- The start button on top of a robot vacuum: a finger presses it, and it works a small switch on the circuit board below.
- Depths are from the shell's outer face, with which it should lie flush.
- The shell is 3 mm thick there and has a 21 mm round hole.
- The switch's plunger is 3.5 mm across. Its top is 5.9 deep, and 6 mm of it stands free.
- The switch needs 1.6 N and moves 0.25 mm.
- It is put on the plunger before the shell is lowered over it, and must not come out through the hole afterwards.
- 100,000 a year; it is touched daily and wiped clean.

The plunger carries the button, so the shell only frames it. The cap is 19.9 mm across at the top, which leaves about 0.55 mm all round for the scatter between shell and board. A hidden flange of 24 mm is wider than the hole and holds the cap in. It lies 0.5 below the shell's inside, so it touches nothing in use.

Under the cap a 6 mm stem reaches to 8.4 mm below the outer face, with a socket 2.5 deep. This is 0.02 under the plunger's size and stops on its top, which sets the face flush. That press strains the socket by 0.6%, to be watched for cracks.

Polycarbonate is tough at the 1.6 mm top, and injection moulding gives the finished face. The button has no stop of its own: a hard push goes through the switch into the board.

The model, in FreeCAD:

```python
"""Button. z is the height above the floor that the robot stands on; the shell's outer face lies at z = 76."""

import math
import FreeCAD as App
import Part
from FreeCAD import Vector

WALL = 3  # outer shells
RIB = 1.6
DRAFT = 0.6  # ribs, bosses and inner walls
LIGHT_PRESS = 0.02
HEIGHT = 76
BUTTON_D = 20
TACT_H = 9.5
BOARD_Z = 59
BOARD_T = 1.6


def tan(degrees):
    return math.tan(math.radians(degrees))


def rod(x, y, z0, z1, d):
    return Part.makeCylinder(d / 2, z1 - z0, Vector(x, y, z0))


def boss(x, y, z0, z1, d, draft=DRAFT):
    """A round boss, or the pin that cores a well: d at its free end z1, wider toward z0."""
    return Part.makeCone(d / 2 + abs(z1 - z0) * tan(draft), d / 2, abs(z1 - z0), Vector(x, y, z0), Vector(0, 0, z1 - z0))


def lead_in(x, y, z, way, d, size=0.3):
    """The chamfer at the mouth z of a bore that runs up (way 1) or down (-1)."""
    return Part.makeCone(d / 2 + size + 0.1, d / 2 - 0.1, size + 0.2, Vector(x, y, z - 0.1 * way), Vector(0, 0, way))


TACT_TOP = BOARD_Z + BOARD_T + TACT_H

flange = HEIGHT - WALL - 0.5
button = boss(0, 0, flange, HEIGHT, BUTTON_D - 0.1).fuse(rod(0, 0, flange - 1.2, flange, BUTTON_D + 4)).removeSplitter()
button = button.makeChamfer(0.4, [e for e in button.Edges if e.CenterOfMass.z > HEIGHT - 0.01])
button = button.cut(rod(0, 0, flange - 1.2, HEIGHT - RIB, BUTTON_D - 3.2))
button = button.fuse(boss(0, 0, HEIGHT - 1, TACT_TOP - 2.5, 6)).removeSplitter()
# sits on the switch's plunger; its flange keeps it in the shell
button = button.cut([
    rod(0, 0, TACT_TOP - 2.5, TACT_TOP, 3.5 - LIGHT_PRESS),
    rod(0, 0, TACT_TOP, HEIGHT - RIB - 0.4, 2.4),
    lead_in(0, 0, TACT_TOP - 2.5, 1, 3.5 - LIGHT_PRESS),
]).removeSplitter()

result = button
Part.show(result)
```
